Ten small rings a year, two for each powered leg. They keep a rocker in the middle of its pivot pin.

The pin is 7.96 mm in diameter. Measured from its middle, the rocker's side face is at 8.9 mm, and a retaining clip of 14 mm outside diameter starts at 22.0 mm. One ring fills this room on each side. The rocker's eye is 15 mm across, and the ring should not stand out beyond it.

There is no drive force along the pin, only the light side push of walking. The rocker and its pin swing together by a few degrees, indoors and without regular oiling. The ring must slip on by hand, and must not jam between rocker and clip.

The room is 22.0 − 8.9 = 13.1 mm, so the ring is 13.0 mm long. The remaining 0.1 mm lets the clip snap in and keeps the rocker central within that play.

I turn it from free-cutting brass C360: drilled, parted off and faced to length. Brass runs against steel and aluminium without regular oil and does not rust, and the side push is far too small to need steel.

The bore is 8.1 mm, which slips over the pin with 0.14 mm of play. The outside is 12 mm. That gives a wall of almost 2 mm, and stays inside both the clip and the rocker's eye. The outer edges are chamfered 0.4 mm.

The part in OpenSCAD (millimetres):

```openscad
// Pivot spacer, with z along the pin from the rocker's side face, 8.9 mm from the pin's middle.

$fn = 96;

LEAD_IN = 0.4;  // chamfer on the two outer edges
PIVOT_PIN = 8;
E_CLIP_T = 0.9;
E_CLIP_PLAY = 0.05;
ROCKER_W = 17.8;
SPACER_D = 12;
PLATE_GAP = 46;
E_CLIP_Y = PLATE_GAP / 2 - 2 * E_CLIP_PLAY - E_CLIP_T;
SPACER_L = E_CLIP_Y - ROCKER_W / 2 - 0.1;
SPACER_BORE = PIVOT_PIN + 0.1;

module spacer() {
    rotate_extrude()
        polygon([
            [SPACER_BORE / 2, 0],
            [SPACER_D / 2 - LEAD_IN, 0],
            [SPACER_D / 2, LEAD_IN],
            [SPACER_D / 2, SPACER_L - LEAD_IN],
            [SPACER_D / 2 - LEAD_IN, SPACER_L],
            [SPACER_BORE / 2, SPACER_L]
        ]);
}

spacer();
```
